The column of a robot arm turns on the base and carries the shoulder. 100 a year.

Heights are above the base's foot; "right" is seen facing the shoulder from the turning axis.

- Turning reducer, below: face at 232 mm, spigot 192 mm, eight M8 on 208 mm.
- Its motor, above: face at 297 mm, axis 81 mm off-centre, 145° clockwise from the shoulder; spigot 95 mm, four M8 on 130 mm.
- Shoulder axis: 150 mm out, 450 mm high. Reducer face 96 mm right: spigot 160 mm, sixteen M8 on 175 mm. Motor face 54 mm right, facing left: spigot 110 mm, four M8 on 145 mm. The two must align.
- Cable tube, 32 mm, through the centre, sealed.
- Steady bearing of the turning reducer's input, round the cable tube: 52 mm outside, 272 to 279 mm high, free to slide endways.
- Base rim: 144 mm radius, top at 263 mm; keep dust out.
- Stop pin: 172 mm radius, 225 to 245 mm high, hits with 23 kN.
- Arm's end stops: two 30 mm buffers on the arm, 123 mm from the shoulder axis and 117 mm right, strike the column 1° beyond each end of the arm's 250° travel.
- Electronics box, left: four M5, 44 × 60 mm.
- Shoulder torque: 1,400 N m.

Two reducers at right angles must stay true to each other under 1,400 N m, so stiffness comes first. The part turns close to its axis, where mass costs little. Ductile iron is over twice as stiff as aluminium. At 100 a year, a sand casting gives the hollow shape without a costly die.

A 12 mm turntable, 312 mm across, carries the upright motor on a raised pad. Its skirt reaches 15 mm down outside the base's rim and keeps dust out. From the turntable rises a 240 mm barrel round the shoulder axis, braced by a 10 mm web that is L-shaped in plan. The motor sits in a recess of the barrel, back to back with the reducer. Their seats are finished in one clamping, so they align.

The stop lug is 24 × 24 mm where it hangs free. At 23 kN, 13.5 mm below its root, it bends with 135 MPa. The worst place is where it joins the turntable's rim, 24 mm wide and 37 mm high. There the force acts 32 mm below the middle and twists the lug with 736 N m. That makes 149 MPa of shear, and with 78 MPa of bending some 270 MPa together. Ductile iron EN-GJS-400-15 would yield at 250 MPa, so the column must be cast in EN-GJS-500-7, which bears 320 MPa.

CAD program (build123d, mm):

```python
"""Column."""

import math
from collections import namedtuple
from build123d import *

X, Y, Z = Vector(1, 0, 0), Vector(0, 1, 0), Vector(0, 0, 1)
ADD, CUT, KEEP = Mode.ADD, Mode.SUBTRACT, Mode.INTERSECT
CENTRE = [(0, 0)]


def polar(r, angle, centre=(0, 0)):
    return centre[0] + r * math.cos(math.radians(angle)), centre[1] + r * math.sin(math.radians(angle))


def ring(d, count, start=0, centre=(0, 0)):
    return [polar(d / 2, start + 360 * k / count, centre) for k in range(count)]


def corners(w, h, centre=(0, 0)):
    return [(centre[0] + i * w / 2, centre[1] + j * h / 2) for i, j in ((1, 1), (-1, 1), (-1, -1), (1, -1))]


def swung(points, angle, centre=(0, 0)):
    return [polar(v, angle + 90, polar(u, angle, centre)) for u, v in points]


SHOULDER_OUT = 150
SHOULDER_UP = 450
LINK_LENGTH = 610
TRAVEL = {"A1": (-170, 170), "A2": (-185, 65), "A3": (-137, 163), "A4": (-185, 185), "A5": (-120, 120), "A6": (-350, 350)}
OVERRUN = 1  # from the end of an axis's travel to its buffer
SHOULDER = (-SHOULDER_OUT, SHOULDER_UP)
PITCH = {3: 0.5, 4: 0.7, 5: 0.8, 6: 1, 8: 1.25, 10: 1.5, 12: 1.5, 16: 2, 20: 1.5, 25: 1.5}  # M12, M20, M25: EN 60423 gland threads
TAP_DRILL = {3: 2.5, 4: 3.3, 5: 4.2, 6: 5, 8: 6.8, 10: 8.5, 12: 10.5, 16: 14, 20: 18.5, 25: 23.5}
DRILL_POINT = 140
LEAD_IN = 0.5
B6808 = (40, 52, 7)
SLIDING, END_FLOAT = 0.02, 1  # the outer ring of a steady bearing slides in a G7 seat, clear of its floor
TUBE_SEAL = (32, 42, 7)
GAUGE_WALL = 12
GAUGE_REACH = 14
GAUGE_SEAT = 14  # the gauge stands on a spot face, and the track under its feeler is machined
LIP_R = 144
GAUGE_1_ANGLE = 60
GAUGE_1_Z = 257
VENT_D = 7
TUBE_PASSAGE = 36
DOME_BOLTS = [polar(31, a) for a in (70, 180, 290)]
BOX_GLAND = (25, 6, 30, 26, 13.8)
Servo = namedtuple("Servo", "frame flange body stack shield cap length spigot pilot circle screw shaft reach")
SERVO_1 = Servo(110, 12, 104, 150, 208, 84, 240, 95, 6, 130, 8, 19, 41)
SERVO_2 = Servo(130, 12, 120, 128, 178, 108, 228, 110, 6, 145, 8, 24, 50)
Cycloid = namedtuple("Cycloid", "spigot pilot flange thick bolts screw case boss face out_bolts out_screw pocket")
CYCLOID_1 = Cycloid(192, 10, 222, 20, ring(208, 8, 22.5), 8, 60, 140, 66, ring(116, 10), 10, 86)
CYCLOID_2 = Cycloid(160, 18, 189, 20, ring(175, 16, 11.25), 8, 52, 132, 58, ring(100, 12), 10, 70)
CYCLOID_3 = Cycloid(136, 14, 159, 16, ring(147, 12, 15), 6, 42, 112, 48, ring(86, 8), 8, 58)
GREASE_SCREW = 8
PORTS_1 = [(-14, 78), (-74, -8)]
PORT_2 = polar(72, 270, SHOULDER)
TABLE_R, TABLE_UNDER, TABLE_TOP, TABLE_T, A1_FACE = 156, 248, 295, 12, 232
MODULE = 1.5
PINION_TEETH = 24
WHEEL_TEETH = 84
MOTOR_1_TURN, MOTOR_1_Z = 35, 297
MOTOR_1_AT = polar(MODULE * (PINION_TEETH + WHEEL_TEETH) / 2, MOTOR_1_TURN)
WHEEL_Z = 254
A1_BEARING_Z = 272
PINION_WELL = 44
SHOULDER_FACE, MOTOR_2_Y, A2_FACE, LEG_SLOPE, SHOULDER_MARK = 33, 54, 96, 28, 76
SHOULDER_ROWS = [(SHOULDER_FACE, 112), (37, 117), (46, 120), (88, 120), (A2_FACE - 2, 117)]  # y, radius
RECESS_ROWS = [(SHOULDER_FACE - 1, 99), (MOTOR_2_Y - 4, 96), (MOTOR_2_Y + 2, 90)]
WEB_PLAN = [(-52, 48), (-52, -58, 24), (128, -58), (128, -48), (-42, -48, 14), (-42, 48)]
WEB_SIDE = [(-60, 288), (126, 288), (88, 420, 60), (20, 492, 80), (-60, 522)]
WEB_WINDOW, WEB_WINDOW_D, WEB_HOLES = (-2, 412), 44, [(-14, 318), (14, 470), (80, 380), (-20, 400)]
STOP_LUG, STOP_LUG_WIDTH = [(-148, 292), (-156, 290), (-184, 261, 4), (-184, 226, 4), (-160, 226, 2), (-160, 249), (-148, 249)], 24
RIM_PADS = [(-104, 252, 276, 170), (-60, 252, 276, 172), (-24, 252, 294, 182)]  # bearing, from, to, radius
BOX_AT = (14, 395)
BOX_TILT = -36
BOX_Y = -60
BOX_BOLTS, BOX_INLET, BOX_INLET_D = corners(44, 60, (10, 0)), (-42, 10), BOX_GLAND[0]
ANGLE_AT = (-8, 140)
ANGLE_BOLTS = [(21, -12), (21, 12)]
TAB_BOLT = (15, 0)
TABLE_TABS = [((128, -28), 110), ((-79, -44), 0)]  # place, direction of the foot
TABLE_BOLTS = swung(DOME_BOLTS, MOTOR_1_TURN) + [swung([TAB_BOLT], turn, point)[0] for point, turn in TABLE_TABS]
RIM_BOLTS = swung(ANGLE_BOLTS, -90, ANGLE_AT)
Hub = namedtuple("Hub", "at r waist skirt face gear")
A3_FACE = 76
HUBS = [Hub((0, 0), 106, 90, A2_FACE + 4, A2_FACE + CYCLOID_2.face, CYCLOID_2), Hub((0, LINK_LENGTH), 91, 89, A3_FACE + 4, A3_FACE + CYCLOID_3.face, CYCLOID_3)]
Stop = namedtuple("Stop", "hub bearing spread thick r y root top buffer overrun trim")
ARM_BUFFER, ELBOW_BUFFER, HUB_GAP = (30, 25, 8, 10), (30, 10, 8, 10), 4  # buffers: diameter, height, thread, stud
ELBOW_OVERRUN = 0.2
ELBOW_TRIM = 3
STOPS = {"A2": Stop(HUBS[0], 90, 24, 0, 123, 117, 66, 132, ARM_BUFFER, OVERRUN, 0), "A3": Stop(HUBS[1], 270, 0, 22, 109, 95, 70, 108, ELBOW_BUFFER, ELBOW_OVERRUN, ELBOW_TRIM)}
GAUGE_2 = (130, 50)


def plane(way, h, point=(0, 0)):
    """The plane at coordinate h that faces along way. Points across X are (y, z), across Y (x, z), across Z (x, y)."""
    u, v = point
    origin = (h, u, v) if way.X else (u, h, v) if way.Y else (u, v, h)
    return Plane(origin, x_dir=Y if way.X else X, z_dir=way)


def places(way, h, points=CENTRE):
    return [plane(way, h, point).location for point in points]


def place(way, h, point=(0, 0)):
    return plane(way, h, point).location


def across(axis, h):
    return plane(-Y if axis.Y else axis, h)


def outline(points, r=0):
    """A polygon; a third number is that corner's radius."""
    with BuildSketch() as sketch:
        with BuildLine():
            Polyline(*dict.fromkeys(tuple(p[:2]) for p in points), close=True)
        make_face()
        for p in points:
            if radius := p[2] if len(p) > 2 else r:
                fillet(sketch.vertices().sort_by_distance((*p[:2], 0))[0], radius)
    return sketch.sketch


def oblong(w, h, r, centre=(0, 0)):
    return outline(corners(w, h, centre), r)


def slot(a, b, width):
    with BuildSketch() as sketch:
        with Locations(((a[0] + b[0]) / 2, (a[1] + b[1]) / 2)):
            SlotCenterToCenter(math.dist(a, b), width, rotation=math.degrees(math.atan2(b[1] - a[1], b[0] - a[0])))
    return sketch.sketch


def slab(sketch, axis, a, b, mode=ADD):
    """Extrudes a sketch from a to b along an axis."""
    extrude(across(axis, a) * sketch, abs(b - a), dir=axis * math.copysign(1, b - a), mode=mode)


def lofted(axis, sections, mode=ADD, ruled=False):
    loft([across(axis, h) * sketch for h, sketch in sections], ruled=ruled, mode=mode)


def turned(profile, axis=Z, centre=(0, 0), mode=ADD):
    """Revolves (radius, coordinate along the axis) points."""
    base = plane(axis, 0, centre)
    revolve(base.location * (Plane.XZ * outline(profile)), Axis(base.origin, axis), mode=mode)


def bosses(axis, a, b, points, d, mode=ADD):
    with Locations(*places(axis, (a + b) / 2, points)):
        Cylinder(d / 2, abs(b - a), mode=mode)


def sunk(spots, profile):
    """Cuts a round form at each place; profile: (radius, depth) from the mouth down."""
    with BuildPart() as form:
        turned([(0, -profile[0][1]), *[(r, -depth) for r, depth in profile]])
    with Locations(*spots):
        add(form.part, mode=CUT)


def point_length(d, point=DRILL_POINT):
    return d / 2 / math.tan(math.radians(point / 2))


def drilled(spots, d, depth, blind=False, point=DRILL_POINT):
    sunk(spots, [(d / 2, 0), (d / 2, depth), (0, depth + blind * point_length(d, point))])


def tapped(spots, m, depth):
    """Blind threads, drilled three pitches deeper."""
    core, floor = TAP_DRILL[m], depth + 3 * PITCH[m]
    sunk(spots, [(m / 2, 0), (m / 2, depth), (core / 2, depth), (core / 2, floor), (0, floor + point_length(core))])


def seat(spot, d, depth, stock=0, lead=(LEAD_IN, LEAD_IN)):
    """A bored seat with its lead-in, or the cored hole that it is bored from."""
    if stock:
        sunk([spot], [(d / 2 - stock, -stock), (d / 2 - stock, depth - stock), (0, depth - stock)])
    else:
        sunk([spot], [(d / 2 + lead[0], 0), (d / 2, lead[1]), (d / 2, depth), (0, depth)])


def radial(r, angle, z):
    return Rot(0, 0, angle) * place(X, r, (0, z))


def gauge_hole(gauge):
    drilled([gauge], 6, GAUGE_WALL + 0.5)


def gauge_stock(gauge, stock):
    if stock:
        with Locations(gauge):
            Cylinder(GAUGE_SEAT / 2 - 1, 2 * stock)


def motor_bolts(servo, turn=0, centre=(0, 0)):
    return ring(servo.circle, 4, 45 + turn, centre)


def a1_gauge():
    return radial(LIP_R + GAUGE_REACH, GAUGE_1_ANGLE, GAUGE_1_Z)


def a2_gauge():
    return place(-Y, HUBS[0].skirt - GAUGE_REACH, polar(*GAUGE_2, SHOULDER))


def gauge_ear(gauge, root, stock):
    x, y, z = gauge.position
    slab(slot(root, (x, z), 14), Y, y, y + 7)
    bosses(Y, y, y + GAUGE_WALL, [(x, z)], 16)
    gauge_stock(gauge, stock)


def stop_face(stop, side, bearing, centre, rise=0, inward=0, outward=0):
    """The inner and outer end of the face that a buffer stands on, or, with its rise, strikes."""
    half, v = stop.buffer[0] / 2, side * (stop.thick + rise)
    return swung([(stop.r - half - inward, v), (stop.r + half + outward, v)], bearing + side * stop.spread, centre)


def block_faces(stop, centre, bearings, rise, beyond=0):
    """bearings: where the link's lug points at the ends of the travel, the lesser first."""
    return [stop_face(stop, side, bearing + side * stop.overrun, centre, stop.buffer[1] - rise, beyond, beyond) for side, bearing in zip((-1, 1), bearings)]


def stop_block(stop, centre, bearings):
    before, after = block_faces(stop, centre, bearings, stop.trim)
    with BuildSketch() as clearance:
        with Locations(centre):
            Circle(stop.hub.r + HUB_GAP)
    slab(outline(before + after[::-1], 2) - clearance.sketch, Y, stop.root, stop.top)


def shoulder_outline(r, floor):
    """A circle about A2 that runs down to the turntable."""
    heel = polar(r, 270 - LEG_SLOPE, SHOULDER)
    back = polar(r, 0, SHOULDER)
    with BuildSketch() as sketch:
        with BuildLine():
            ThreePointArc(back, polar(r, 120, SHOULDER), heel)
            Polyline(heel, (heel[0] + (heel[1] - floor) / math.tan(math.radians(LEG_SLOPE)), floor), (back[0], floor), back)
        make_face()
    return sketch.sketch


def column_casting(stock=0):
    deck = TABLE_TOP - TABLE_T
    with BuildPart() as web:
        slab(outline(WEB_PLAN), Z, deck + 6, 530)
        slab(outline(WEB_SIDE), Y, -70, 70, KEEP)
    with BuildPart() as column:
        # turntable with its skirt and the collar that takes the A1 reducer
        turned([(0, TABLE_TOP), (TABLE_R, TABLE_TOP, 6), (TABLE_R, TABLE_UNDER), (147, TABLE_UNDER), (146, deck, 5), (105, deck, 5), (105, 250),
                (114, 244), (114, A1_FACE - stock), (0, A1_FACE - stock)])
        bosses(Z, A1_FACE + 4, deck + 1, swung(CYCLOID_1.bolts, MOTOR_1_TURN), 19)
        bosses(Z, A1_FACE + 4, deck + 1, [MOTOR_1_AT], PINION_WELL + 18)
        turned([(0, A1_FACE - stock), (92, A1_FACE - stock), (92, deck, 5), (36, deck, 3), (34, A1_BEARING_Z - END_FLOAT - stock), (0, A1_BEARING_Z - END_FLOAT - stock)], mode=CUT)
        # bosses keep the threads in the table from opening into the grease
        bosses(Z, deck - 10, deck + 1, motor_bolts(SERVO_1, MOTOR_1_TURN, MOTOR_1_AT), 18)
        bosses(Z, deck - 6, deck + 1, TABLE_BOLTS, 13)
        slab(outline(swung(corners(SERVO_1.frame, SERVO_1.frame), MOTOR_1_TURN, MOTOR_1_AT), 14), Z, deck + 6, MOTOR_1_Z + stock)
        bosses(Z, WHEEL_Z - 7, MOTOR_1_Z + stock, [MOTOR_1_AT], PINION_WELL, CUT)
        slab(outline(STOP_LUG), Y, -STOP_LUG_WIDTH / 2, STOP_LUG_WIDTH / 2)
        for angle, low, high, r in RIM_PADS:
            face = Plane(radial(r, angle, (low + high) / 2))
            loft([face * oblong(34, high - low - 3, 3), face.offset(149 - r) * oblong(40, high - low, 4)])
            with Locations(face.location):
                Cylinder(7, 4)
        # shoulder barrel, recessed for the motor and cored out round the reducer's ring
        lofted(Y, [(y, shoulder_outline(r, deck + 8)) for y, r in SHOULDER_ROWS], ruled=True)
        add(web.part)
        lofted(Y, [(y, shoulder_outline(r, TABLE_TOP + 10)) for y, r in RECESS_ROWS], CUT, ruled=True)
        slab(shoulder_outline(109, TABLE_TOP + 6), Y, MOTOR_2_Y + 14, A2_FACE, CUT)
        turned([(0, MOTOR_2_Y - stock), (83, MOTOR_2_Y - stock), (83, MOTOR_2_Y + 6), (96, MOTOR_2_Y + 6), (96, A2_FACE + stock), (0, A2_FACE + stock)], Y, SHOULDER)
        seat(place(Y, A2_FACE, SHOULDER), CYCLOID_2.spigot, CYCLOID_2.pilot + 1, stock)
        turned([(0, 48), (24, 48), (24, 68), (58, 68), (62, 83), (0, 83)], Y, SHOULDER, CUT)
        slab(slot(polar(50, 270, SHOULDER), PORT_2, 12), Y, 68, 83, CUT)
        slab(outline(swung(corners(16, 2, (110, 0)), SHOULDER_MARK, SHOULDER)), Y, SHOULDER_FACE, SHOULDER_FACE + 1, CUT)
        stop_block(STOPS["A2"], SHOULDER, [180 + end for end in TRAVEL["A2"]])
        gauge_ear(a2_gauge(), polar(118, GAUGE_2[1], SHOULDER), stock)
        with Locations(a1_gauge()):
            Cylinder(8, GAUGE_WALL - 3, align=(Align.CENTER, Align.CENTER, Align.MAX))
        gauge_stock(a1_gauge(), stock)
        bosses(Y, -55, BOX_Y - stock, swung(BOX_BOLTS, BOX_TILT, BOX_AT), 16)
        bosses(Y, -62, -40, swung([BOX_INLET], BOX_TILT, BOX_AT), BOX_INLET_D + 11, CUT)
        bosses(X, -56, -38, [WEB_WINDOW], WEB_WINDOW_D, CUT)
    return column.part


with BuildPart() as column:
    add(column_casting())
    seat(place(-Z, A1_FACE), CYCLOID_1.spigot, CYCLOID_1.pilot + 1)
    tapped(places(-Z, A1_FACE, swung(CYCLOID_1.bolts, MOTOR_1_TURN)), CYCLOID_1.screw, 17)
    seat(place(-Z, A1_BEARING_Z - END_FLOAT), B6808[1] + SLIDING, B6808[2] + 2 * END_FLOAT)
    drilled(places(Z, TABLE_TOP), TUBE_SEAL[1], TUBE_SEAL[2])
    drilled(places(Z, TABLE_TOP), TUBE_PASSAGE, 20)
    seat(place(Z, MOTOR_1_Z, MOTOR_1_AT), SERVO_1.spigot, SERVO_1.pilot + 1)
    tapped(places(Z, MOTOR_1_Z, motor_bolts(SERVO_1, MOTOR_1_TURN, MOTOR_1_AT)), SERVO_1.screw, 15)
    tapped(places(Z, TABLE_TOP, TABLE_BOLTS), 5, 10)
    drilled(places(Z, TABLE_TOP, RIM_BOLTS), 5, TABLE_T + 3)
    seat(place(-Y, MOTOR_2_Y, SHOULDER), SERVO_2.spigot, SERVO_2.pilot + 1)
    tapped(places(-Y, MOTOR_2_Y, motor_bolts(SERVO_2, 0, SHOULDER)), SERVO_2.screw, 15)
    tapped(places(Y, A2_FACE, swung(CYCLOID_2.bolts, 0, SHOULDER)), CYCLOID_2.screw, 17)
    tapped(places(-X, STOP_LUG[2][0], [(0, 243)]), 6, 10)
    drilled(places(-Y, BOX_Y, swung(BOX_BOLTS, BOX_TILT, BOX_AT)), 5, 13)
    drilled(places(-Y, BOX_Y, WEB_HOLES), VENT_D, 13)
    drilled(places(Z, TABLE_TOP, PORTS_1), GREASE_SCREW, TABLE_T)
    drilled(places(-Y, MOTOR_2_Y, [PORT_2]), GREASE_SCREW, 15)
    gauge_hole(a1_gauge())
    gauge_hole(a2_gauge())

result = column.part
```
